A servo motor's stator needs a body that holds it, cools it and joins two 80 mm end shields 75 mm apart. Datum: front end face and axis, z to the rear, y up.

- Stator: steel core, 75.1 ±0.045 mm across, from z = 6.5 to 60.5, entered from the rear. Its key is 3 mm wide, reaches a radius of 38.7 mm and lies at 66° from +x.
- Torque 8.4 N m peak, also when hot; 76 W to shed.
- Shield spigots 2.5 mm long: 74.34 mm in front, 75.14 mm behind.
- Four M4 tie screws run through at (-22.5, 35) and its quarter turns. A 4 mm dowel enters each end by 5 mm at (-35, 22.5).
- M6 heads, 10 mm across, at (±31.8, ±31.8) need driver access along the whole length.
- Cable exit 10 mm across, centred on the rear edge at the top.
- M3 earth screw at (21.3, 34.8) in the rear face; earth must reach core and shields.
- 20,000 a year.

Nearly everything here runs the full length: corner channels for the M6 heads, ports for the tie screws, a keyway. That is an extrusion, and 6063-T6 also carries heat well. Sawn to 75 mm, it needs no long drilling.

The bore is then turned in three steps, 74.4, 75 and 75.2 mm. The stator passes the rear register freely and stops on the small shoulder at z = 6.5. The 75 JS7 seat grips it by 0.04 to 0.16 mm after shrinking. Heat can take the least of that away, so the keyway, 3.5 mm wide, leaves 0.25 mm on each side of the key for epoxy.

Over the core the outer wall is 2.5 mm in the middle of each face and 2.25 mm in the corner channels. One lobe corner is left solid for the earth thread. The outside is anodised, while bore and ends stay bare so that earth gets through.

CAD program (CadQuery, mm):

```python
"""Housing."""

import math
import cadquery as cq

FRAME = 80
FLANGE_T = 10
HOUSING_L = 75
LOBE, LOBE_R, CHANNEL_R = 53, 0.8, 5.5  # the corner channels clear an M6 cap screw
GROOVES, GROOVE_W, GROOVE_DEPTH = (18.4, 23.6), 2.7, 1
TIE_AT = (-22.5, 35)
TIE_HOLE = 4.5
DOWEL_D = 4
DOWEL_PORT = 3.8
DOWEL_DEPTH = 5
DOWEL_PLAY = 0.2
FRONT_REGISTER, REAR_REGISTER = 74.4, 75.2
LEAD_IN = 0.5
X_HOUSING = FLANGE_T
EARTH_AT = (21.3, 34.8)
EARTH_THREAD = 8
M3_DRILL = 2.5
GROMMET_NECK = 10
SHEET, SHEETS = 0.5, 108  # the die stacks to a length within 0.25, with a sheet more or less
STACK = SHEET * SHEETS
X_CORE = 16.5
X_CORE_END = X_CORE + STACK
STATOR_D = 75
KEY_ANGLE, KEY_W, KEY_TOP, KEY_R, KEY_PLAY = 66, 3, 38.7, 0.5, 0.5  # carries the torque when the hot housing eases its grip


def pinwheel(point):
    x, y = point
    return [(x, y), (-y, x), (-x, -y), (y, -x)]


TIES = pinwheel(TIE_AT)
_, DOWEL_AT, *SPARE_LOBES = pinwheel((-TIE_AT[0], TIE_AT[1]))


def section(points):
    """Half section (r, z) revolved about the axis."""
    return cq.Workplane("XZ").polyline(points).close().revolve(360, (0, 0, 0), (0, 1, 0))


def reach(edge):
    c = edge.Center()
    return max(abs(c.x), abs(c.y))


def cross(width, lobe, lobe_r, channel_r, length):
    """A square bar with a channel in each corner."""
    return (
        cq.Workplane("XY")
        .rect(width, lobe)
        .extrude(length)
        .union(cq.Workplane("XY").rect(lobe, width).extrude(length))
        .edges("|Z")
        .filter(lambda e: reach(e) > width / 2 - 0.1)
        .fillet(lobe_r)
        .edges("|Z")
        .filter(lambda e: reach(e) < lobe / 2 + 0.1)
        .fillet(channel_r)
    )


def drilled(d, depth, angle=140):
    """A blind hole with its point, from z = 0 downward."""
    point = d / 2 / math.tan(math.radians(angle / 2))
    return section([(0, 0), (d / 2, 0), (d / 2, -depth), (0, -depth - point)])


HOUSING_BORE = [(REAR_REGISTER / 2 + LEAD_IN, HOUSING_L), (REAR_REGISTER / 2, HOUSING_L - LEAD_IN), (REAR_REGISTER / 2, X_CORE_END - X_HOUSING + LEAD_IN),
                (STATOR_D / 2, X_CORE_END - X_HOUSING), (STATOR_D / 2, X_CORE - X_HOUSING), (FRONT_REGISTER / 2, X_CORE - X_HOUSING),
                (FRONT_REGISTER / 2, LEAD_IN), (FRONT_REGISTER / 2 + LEAD_IN, 0)]


def housing_profile():
    """The extruded section: four grooves in each face, a port in each corner of a lobe but the earth screw's, and a keyway for the stator."""
    groove_r = (GROOVE_W**2 / 4 + GROOVE_DEPTH**2) / (2 * GROOVE_DEPTH)
    groove_y = FRAME / 2 - GROOVE_DEPTH + groove_r
    keyway = (
        cq.Workplane("XY")
        .box(2 * KEY_W, KEY_W + KEY_PLAY, HOUSING_L, centered=(False, True, False))
        .edges("|Z")
        .fillet(KEY_R)
        .translate((KEY_TOP + KEY_PLAY - 2 * KEY_W, 0, 0))
        .rotate((0, 0, 0), (0, 0, 1), KEY_ANGLE)
    )
    return (
        cross(FRAME, LOBE, LOBE_R, CHANNEL_R, HOUSING_L)
        .pushPoints([p for g in GROOVES for side in (1, -1) for p in pinwheel((side * g, groove_y))])
        .circle(groove_r)
        .cutBlind(HOUSING_L)
        .pushPoints(TIES)
        .circle(TIE_HOLE / 2)
        .cutBlind(HOUSING_L)
        .pushPoints([DOWEL_AT, *SPARE_LOBES])
        .circle(DOWEL_PORT / 2)
        .cutBlind(HOUSING_L)
        .cut(keyway)
    )


# half of the power cable's exit
cable_exit = (
    cq.Workplane("XZ", origin=(0, FRAME / 2, HOUSING_L))
    .circle(GROMMET_NECK / 2)
    .extrude(GROMMET_NECK / 2, both=True)
)

housing = (
    housing_profile()
    .cut(section([(0, HOUSING_L), *HOUSING_BORE, (0, 0)]))
    # a dowel hole in each end
    .pushPoints([DOWEL_AT])
    .circle((DOWEL_D + DOWEL_PLAY) / 2)
    .cutBlind(DOWEL_DEPTH + 2)
    .copyWorkplane(cq.Workplane("XY", origin=(0, 0, HOUSING_L)))
    .pushPoints([DOWEL_AT])
    .circle((DOWEL_D + DOWEL_PLAY) / 2)
    .cutBlind(-(DOWEL_DEPTH + 2))
    .cut(drilled(M3_DRILL, EARTH_THREAD + 1.5).translate((*EARTH_AT, HOUSING_L)))
    .pushPoints([EARTH_AT])
    .circle(1.5)  # M3
    .cutBlind(-EARTH_THREAD)
    .cut(cable_exit)
)

result = housing
```
